Each pneumatic vice on our profile machine has two uprights. One stands on the fixed base and carries a jaw; the other stands on the same base, is joined to the rear edge of a sliding foot, and carries the air cylinder. We want one part for both.

The clamping axis is 60 above the plate that the upright stands on. The cylinder is 78 square and the jaw 90 wide, reaching from 1 to 100 above that plate. Both have four M8 threads on a 56.5 square about the axis. At 8 bar the cylinder pushes with 2.5 kN, straight against the upright's face. Chips and coolant are constant. Four vices per machine make it 240 pieces a year.

The push of 2.5 kN acts 60 up, so the foot sees 150 Nm. A plate 90 wide and 19.05 thick has a section modulus of 90 × 19.05² / 6 = 5440 mm³, which gives 28 MPa. Stiffness matters more than strength here, because the jaw must not lean away from the work. The plate bends about 0.02 mm at the axis.

Its width equals the jaw's, and its height of 102 backs the whole jaw and the cylinder. Four plain 9 mm holes on the 56.5 square fit both neighbours, so the same piece serves at either end of the vice.

I cut it from S235 plate, which welds onto the base or to the foot's edge. On the base, the jaw lies flat on the upright and ends 1 above the base, so a fillet of 5 would hold the jaw off, and this is the side that the push pulls open. One lower edge therefore has a bevel of 8 × 45°, which faces the jaw and is filled and ground flush with the face before the jaw goes on. The 150 Nm pull at this weld with about 10 kN, 15 ahead of the upright's back edge, which is 14 MPa on 8 × 90. A bolted upright would need a thick flange in the way of the work. On the foot, the bevel must face away from the foot, and stays empty; the other way round, only 1.5 of the foot's 9.53 thick edge would meet the upright.

The model, in build123d:

```python
"""Vice post."""

from functools import cache
from build123d import *

PLATE_19 = 19.05
CLEAR = {3: 3.4, 4: 4.5, 5: 5.5, 6: 6.6, 8: 9, 10: 11, 12: 13.5, 16: 17.5}  # ISO 273 medium
BACK = (0, 1, 0)
CUT = Mode.SUBTRACT


def facing(at, way):
    """The place of a part whose z axis points that way."""
    return Location(Plane(origin=at, z_dir=way))


def square(half):
    return [(x, y) for x in (-half, half) for y in (-half, half)]


def about(mid, size):
    return mid - size / 2, mid + size / 2


def studs(points, way, d, length, mode=Mode.ADD):
    with Locations(*[facing(p, way) for p in points]):
        Cylinder(d / 2, length, align=(Align.CENTER, Align.CENTER, Align.MIN), mode=mode)


def holes(points, way, d, depth):
    studs(points, way, d, depth, CUT)


def outline(points, radius=0):
    with BuildSketch() as sketch:
        Polygon(*(points if sum(a[0] * b[1] - a[1] * b[0] for a, b in zip(points, [*points[1:], points[0]])) > 0 else points[::-1]), align=None)
        if radius:
            fillet(sketch.vertices(), radius)
    return sketch.sketch


def oblong(us, vs, radius=0):
    return outline([(us[0], vs[0]), (us[1], vs[0]), (us[1], vs[1]), (us[0], vs[1])], radius)


def prism(plane, sketch, span, mode=Mode.ADD):
    """A sketch drawn out along its plane's normal, between two offsets."""
    extrude(plane.offset(span[0]) * sketch, span[1] - span[0], dir=plane.z_dir, mode=mode)


SIDE_VIEW = Plane.XZ  # sketch axes x, z; drawn out toward -y
VICE_AXIS = 60
VICE_SCREW = 28.25
VICE_BEVEL = 8  # for a flush weld under the fixed jaw; on the slide it faces away from the foot


@cache
def make_vice_post():
    """One carries the cylinder on the slide, one the fixed jaw on the base."""
    with BuildPart() as post:
        prism(SIDE_VIEW, oblong(about(0, 90), (0, 102)), about(0, PLATE_19))
        front = -PLATE_19 / 2
        prism(Plane.YZ, outline([(front, 0), (front + VICE_BEVEL, 0), (front, VICE_BEVEL)]), about(0, 90), CUT)
        holes([(x, -PLATE_19, VICE_AXIS + z) for x, z in square(VICE_SCREW)], BACK, CLEAR[8], 2 * PLATE_19)
    return post.part


result = make_vice_post()
```
